Design a clamp that holds a 45 mm square aluminium profile down on a flat plate. Each robot has six, so the shop makes 1200 a year.

Measure from the plate's face and the profile's middle plane. The profile's side is at 22.5 mm. Its side slot is 5.6 mm wide, with the lower edge 10.7 mm above the plate. The slot is 5 mm deep and widens to 8 mm behind a 1.5 mm lip. The plate has two M5 threads 21 mm apart, 29 mm from the middle plane, and ends at 35 mm. Beside two of the six clamps it runs on to 65 mm and carries a conduit fitting, 50 mm from the middle plane and opposite the clamp's middle. The fitting's ring, 30.5 mm across with a 0.6 mm chamfer, starts 15 mm above the plate. On one plate, 3 mm setting pins stand 17.5 mm to each side of the clamp's middle and locate its ends.

When the robot presses a part home, one clamp must resist about 100 N of lift. Starts and stops shake it all day, and the profile is taken off for repairs.

The clamp must press on the profile, not just block it, or shaking would loosen it. I make it a short lever. Only a heel 2.5 mm wide at the outer edge touches the plate; the rest stands 0.3 mm clear. A tongue reaches 3 mm into the slot and bears on the lip.

The screws sit 4.75 mm from the heel's middle and the lip about 12 mm, so 40 % of their force reaches the profile. Two M5 at 2 kN each give 1.6 kN, far over the 100 N of lift. On 1.5 x 31.9 mm of lip that is 33 MPa.

The tongue is 4.8 mm high and enters the 5.6 mm slot freely. The setting pins leave 32 mm between them. A clamp 32 mm long would have no play, and one milled slightly long wouldn't go in, so I make it 31.9 mm, +0/-0.1. It has two 5.5 mm holes, one over each thread. A third in the middle would meet no thread and hold nothing.

Beside a conduit fitting, a square upper outer edge would run 0.15 mm into the fitting's ring. I give that edge a 1 mm chamfer, which leaves 0.6 mm of air.

A year's need is about 40 m of bar. That doesn't carry an extrusion die, so it is milled from 6061 bar.

The model, in CadQuery:

```python
"""Profile clamp. Origin under the middle of the profile that it holds."""

import cadquery as cq

CLEAR = {1.6: 1.8, 2: 2.4, 2.5: 2.9, 3: 3.4, 4: 4.5, 5: 5.5, 6: 6.6}  # ISO 273 clearance holes


def pair(x, y):
    return [(-x, y), (x, y)]


MOUNT_W = 70
CLAMP_L, CLAMP_PLAY = 32, 0.1  # room between the setting pins, and how much shorter the clamp is (+0/-0.1 on its length)
CLAMP_H = 15.5
CLAMP_PITCH = 21
CLAMP_Y = 29
CLAMP_TONGUE = 3
CLAMP_HEEL, CLAMP_RELIEF = 2.5, 0.3  # the clamp rocks on its heel and squeezes with its tongue
CLAMP_EDGE = 1  # chamfer that clears a conduit fitting's ring
PROFILE = 45
HALF = PROFILE / 2
SLOT_AT = 9
SLOT_W = 5.6
SLOT_LEDGE = HALF - SLOT_AT - SLOT_W / 2  # where a clamp's tongue bears

CLAMP_HOLES = pair(CLAMP_PITCH / 2, CLAMP_Y)

inner, outer, ledge = HALF + 0.1, MOUNT_W / 2, SLOT_LEDGE
result = (
    cq.Workplane("YZ")
    .polyline([
        (inner, CLAMP_RELIEF), (outer - CLAMP_HEEL, CLAMP_RELIEF), (outer - CLAMP_HEEL, 0), (outer, 0),
        (outer, CLAMP_H - CLAMP_EDGE), (outer - CLAMP_EDGE, CLAMP_H),
        (HALF - CLAMP_TONGUE, CLAMP_H), (HALF - CLAMP_TONGUE, ledge), (inner, ledge),
    ])
    .close()
    .extrude((CLAMP_L - CLAMP_PLAY) / 2, both=True)
    .copyWorkplane(cq.Workplane("XY", origin=(0, 0, CLAMP_H)))
    .pushPoints(CLAMP_HOLES)
    .hole(CLEAR[5])
)
```
